This part carries the rear bearings of a motor spindle and lets them move endwise as the shaft warms. Datum: the rear face of the cooling jacket, positive backwards; angles from the phase leads, counter-clockwise seen from behind.

- Two bearings, 32 outside, fill -27 to -9; radial load 52 N. A 7.5 mm thrust ring follows. Six springs of 4 mm diameter on radius 13.3 push it forward and need 7.5 mm of length. The shaft ends at -2.
- Jacket: 42 mm bore, 18 long; M4 threads on radius 31 at 40, 140, 220 and 320°. Live winding ends at -31; keep 3 mm away.
- Through passages: water, 5 mm, radius 28, at 90 and 270°, sealed by O-rings in 8 mm recesses of jacket and cap; leads, 6.5 mm, radius 25.5, at 0°, with a 10 x 1.2 rim recess behind.
- Rear cap at 8: M4 screws on radius 31 at 60, 120, 240 and 300°; 3 mm dowel on the same radius at 105°, which also enters the jacket. Earth screw M4, radius 24, 180°.
- Surrounding bore: 74.

200 a year.

Water runs through this part and the earth connection needs bare metal, so I make it of 303 stainless steel, which needs no coating. It is turned, and the bearing bore and outer pilot are ground in one holding, so the bearings run true to the jacket.

A hub 41.98 across and 28 long reaches forward through the jacket and ends 3 mm from the winding. Its bore is 32.01, so the outer rings can slide under the springs. The wall between is 5 mm.

The flange is 73.6 across and 8 thick. Six pockets, 4.4 wide and 6 deep, hold the springs upright. They leave exactly the 7.5 mm of length asked for and 2 mm of floor.

The jacket screws are counterbored 4.3 mm, so their heads lie below the flange's rear face and the cap can seat flat. The remaining holes follow the given pattern.

The model, in FreeCAD:

```python
"""Rear bearing seat.

Z points backwards from the hub's front end, so the jacket's rear face is at z = 28; the phase leads lie toward +X.
Names ending in _X are stations along the spindle, on which that face is at 89.
"""

import math
import FreeCAD as App
import Part
from FreeCAD import Vector

EDGE, LEAD = 0.3, 0.5  # broken edge, lead-in chamfer
SLIP = 0.04
CLEAR = {3: 3.4, 4: 4.5}
COUNTERBORE = {3: (6, 3.3), 4: (7.5, 4.3)}  # diameter, depth
PIN_D = 3
WATER_R = 28
WATER_D = 5
REAR_BEARING = (15, 32, 9)
REAR_BEARING_X = 62
JACKET_X = -92
JACKET_L = 181
SHELL_STEP_D = 74
JACKET_END_X = JACKET_X + JACKET_L
HUB_D = 42
END_SCREW_R = 31
SEAT_SCREW_AT = (40, 140, 220, 320)
CAP_SCREW_AT = (60, 120, 240, 300)
DOWEL_AT = 105
WATER_AT = (90, 270)
LEAD_HOLE_D = 6.5
LEAD_HOLE_R = 25.5
SEAT_X, SEAT_FLANGE_T = REAR_BEARING_X - 1, 8
HUB_L = JACKET_END_X - SEAT_X
SEAT_L = HUB_L + SEAT_FLANGE_T
SPRINGS = 6
SPRING_R = 13.3
SPRING_HOLE = (4.4, 6)
EARTH_R = 24
SEAT_OUT = [(HUB_D - SLIP / 2, 0, LEAD), (HUB_D - SLIP / 2, HUB_L), (SHELL_STEP_D - 0.4, HUB_L, EDGE), (SHELL_STEP_D - 0.4, SEAT_L, EDGE)]
SEAT_BORE = REAR_BEARING[1] + 0.01  # the outer rings slide in it
SEAT_IN = [(SEAT_BORE, 0, LEAD), (SEAT_BORE, HUB_L), (0, HUB_L)]
LINER_SEAT = (10, 1.2)  # the lead bush's rim lies in this counterbore, under the edge of the rear cap
UP, DOWN = Vector(0, 0, 1), Vector(0, 0, -1)


def polar(radius, angle):
    return radius * math.cos(math.radians(angle)), radius * math.sin(math.radians(angle))


def spaced(count, first=0):
    return [first + 360 * k / count for k in range(count)]


def spots(radius, angles, z=0):
    return [Vector(*polar(radius, a), z) for a in angles]


def contour(outside, inside):
    """The half section (radius, z) between two outlines, with its corners chamfered."""
    corners = [(c[0] / 2, c[1], c[2] if len(c) > 2 else 0) for c in outside + inside[::-1]]
    points = []
    for before, (r, z, size), after in zip(corners[-1:] + corners, corners, corners[1:] + corners[:1]):
        for other in (before, after) if size else ():
            share = size / math.dist((r, z), other[:2])
            points.append((r + (other[0] - r) * share, z + (other[1] - z) * share))
        if not size:
            points.append((r, z))
    return points


def half_section(outside, inside):
    points = [Vector(r, 0, z) for r, z in contour(outside, inside)]
    return Part.Face(Part.makePolygon(points + points[:1]))


def drill(shape, places, diameter, depth=SEAT_L, direction=DOWN):
    for place in places:
        shape = shape.cut(Part.makeCylinder(diameter / 2, depth, place, direction))
    return shape


seat = half_section([*SEAT_OUT, (0, SEAT_L)], SEAT_IN).revolve(Vector(0, 0, 0), UP, 360)
seat = drill(seat, spots(SPRING_R, spaced(SPRINGS), HUB_L), *SPRING_HOLE, UP)

seat_screws = spots(END_SCREW_R, SEAT_SCREW_AT, SEAT_L)
seat = drill(seat, seat_screws, CLEAR[4])
seat = drill(seat, seat_screws, *COUNTERBORE[4])

seat = drill(seat, [*spots(END_SCREW_R, CAP_SCREW_AT, SEAT_L), Vector(-EARTH_R, 0, SEAT_L)], 4)
seat = drill(seat, spots(WATER_R, WATER_AT, SEAT_L), WATER_D)

lead_hole = [Vector(LEAD_HOLE_R, 0, SEAT_L)]
seat = drill(seat, lead_hole, LEAD_HOLE_D)
seat = drill(seat, lead_hole, *LINER_SEAT)

seat = drill(seat, spots(END_SCREW_R, [DOWEL_AT], SEAT_L), PIN_D)

result = seat
Part.show(result)
```
